Three 0.6 mm polyester strands close the fingers of a small robot hand, and this part winds them in. It turns free on a fixed 7.89 mm steel shaft, driven by a 12-tooth pinion of module 0.8, shifted by +0.4, at 48 mm centres and 9 to 1. Distances run along the shaft from the left neighbour's hub face: the pinion's teeth cover 0 to 9.4 mm, and the right neighbour's hub begins at 14.3 mm. Both hubs are 14 mm across and turn separately. The drive gives 1.37 N m running and 2.0 N m at stall. The strands need at least 190 N together and 12 mm of travel. They also pass the elbow on the same radius as here, and may load it with no more than 1.5 N m at the running torque. It runs dry, indoors; 100 a year.

The pull sets the drum. At a 7 mm cord radius, 1.37 N m gives 196 N, and the same pull loads the elbow with 1.4 N m. The 12 mm of travel takes about 100 degrees of turn.

I make gear and drum in one piece of acetal, turned and then hobbed, so that no joint has to carry the torque. The gear has 108 teeth with a shift of -0.4 to suit the pinion. Its face is 6 mm wide, because it stands under load while the hand grips; a stall puts 2.0 / 0.0432 = 46 N on the teeth.

So small a drum has no room for a knot beside its bore. The strands instead go through a 1.5 mm hole in the gear's web, 9.5 mm from the axis, and their knot sinks into a 4 mm pocket behind. A 19 mm flange keeps the turns on the drum. The whole is 14.1 mm long, with 0.1 mm of play at each end.

The part in FreeCAD (millimetres):

```python
"""Grip gear. Its small drum gives the fingers their pull from little torque, and their strands little lever on the elbow.
Z = 0 is the gear's left end, 0.1 from the left neighbour's hub face, and Z runs to the right."""

import FreeCAD as App
import Part
from FreeCAD import Vector
from math import acos, cos, degrees, pi, radians, sin, tan

LEAD_IN = 0.3
STRAND = 0.6
SHAFT_D = 7.938
MODULE = 0.8
GEAR_TEETH = 108
SHIFT = 0.4
BACKLASH = 0.06
GEAR_FACE = 5
WIDE_FACE = 6  # this gear's teeth, which stand under load
HUB_D, GEAR_BOSS, DRUM_WIDTH, DRUM_RIM, DRUM_FLANGE, DRUM_HUB = 14, 0.7, 8.4, 1.5, 1.2, 0.5
GRIP_CORD_R = 7
DRUM_MOUTH = 180
GRIP_ANCHOR, GRIP_HOLE, GRIP_POCKET = (9.5, DRUM_MOUTH + 45), 1.5, (4, 3)  # the fingers' strands go through their gear's web to a knot
DRUM_GEAR_LENGTH = GEAR_BOSS + GEAR_FACE + DRUM_WIDTH
ORIGIN, Z_AXIS = Vector(0, 0, 0), Vector(0, 0, 1)


def polar(r, angle, z=0):
    return Vector(r * cos(radians(angle)), r * sin(radians(angle)), z)


def turned(points):
    """A solid turned about Z from the (radius, height) points of its half section."""
    section = Part.makePolygon([Vector(r, 0, z) for r, z in points + points[:1]])
    return Part.Face(section).revolve(ORIGIN, Z_AXIS, 360)


def stepped(start, *steps):
    """A turned piece along Z: where it starts, then each step's diameter and end."""
    points, z = [(0, start)], start
    for d, end in steps:
        points += [(d / 2, z), (d / 2, end)]
        z = end
    return turned(points + [(0, z)])


def rim(shape, d, z):
    """The round edge of that diameter at that height."""
    return [e for e in shape.Edges if isinstance(e.Curve, Part.Circle) and abs(e.Curve.Radius - d / 2) < 1e-3 and abs(e.Curve.Center.z - z) < 1e-3]


def spur(teeth, shift):
    """Outline of a 20 degree involute gear, with a tooth on X."""
    pitch_r = MODULE * teeth / 2
    base_r, root, tip = pitch_r * cos(radians(20)), pitch_r - MODULE * (1.25 - shift), pitch_r + MODULE * (1 + shift)
    involute = lambda r: tan(acos(base_r / r)) - acos(base_r / r)
    half = lambda r: degrees((MODULE * (pi / 2 + 2 * shift * tan(radians(20))) - BACKLASH) / (2 * pitch_r) + involute(pitch_r) - involute(max(r, base_r)))
    flank = (root, (root + tip) / 2, tip)
    tooth = [
        Part.Arc(*(polar(r, -half(r)) for r in flank)).toShape(),
        Part.Arc(*(polar(tip, s * half(tip)) for s in (-1, 0, 1))).toShape(),
        Part.Arc(*(polar(r, half(r)) for r in flank[::-1])).toShape(),
        Part.LineSegment(polar(root, half(root)), polar(root, 360 / teeth - half(root))).toShape(),
    ]
    return Part.Face(Part.Wire([edge.rotated(ORIGIN, Z_AXIS, k * 360 / teeth) for k in range(teeth) for edge in tooth]))


def drilled(d, depth):
    """The room of a blind hole, with the drill's point. It goes down from Z = 0."""
    return turned([(0, 0), (0, -depth - d / 2 / tan(radians(59))), (d / 2, -depth), (d / 2, 0)])


def drum_gear(cord_r, cord, face, cord_hole, boss=GEAR_BOSS):
    """A large gear in one with its cord drum."""
    back, core, flange, end = boss + face, 2 * cord_r - cord, 2 * (cord_r + DRUM_RIM) + 2, DRUM_GEAR_LENGTH - DRUM_HUB
    gear = spur(GEAR_TEETH, -SHIFT).translated(Vector(0, 0, boss)).extrude(Vector(0, 0, face))
    drum = stepped(0, (HUB_D, back), (core, end - DRUM_FLANGE), (flange, end), (HUB_D, DRUM_GEAR_LENGTH))
    gear = gear.fuse(drum).removeSplitter()
    gear = gear.cut(Part.makeCylinder(SHAFT_D / 2, DRUM_GEAR_LENGTH + 2, Vector(0, 0, -1)))
    gear = gear.makeChamfer(LEAD_IN, rim(gear, SHAFT_D, 0) + rim(gear, SHAFT_D, DRUM_GEAR_LENGTH))
    return gear.cut(cord_hole)


cord_hole = drilled(*GRIP_POCKET).fuse(drilled(GRIP_HOLE, WIDE_FACE + 1))
cord_hole.Placement = App.Placement(polar(*GRIP_ANCHOR, GEAR_BOSS), App.Rotation(Vector(1, 0, 0), 180))

result = drum_gear(GRIP_CORD_R, STRAND, WIDE_FACE, cord_hole)
Part.show(result)
```
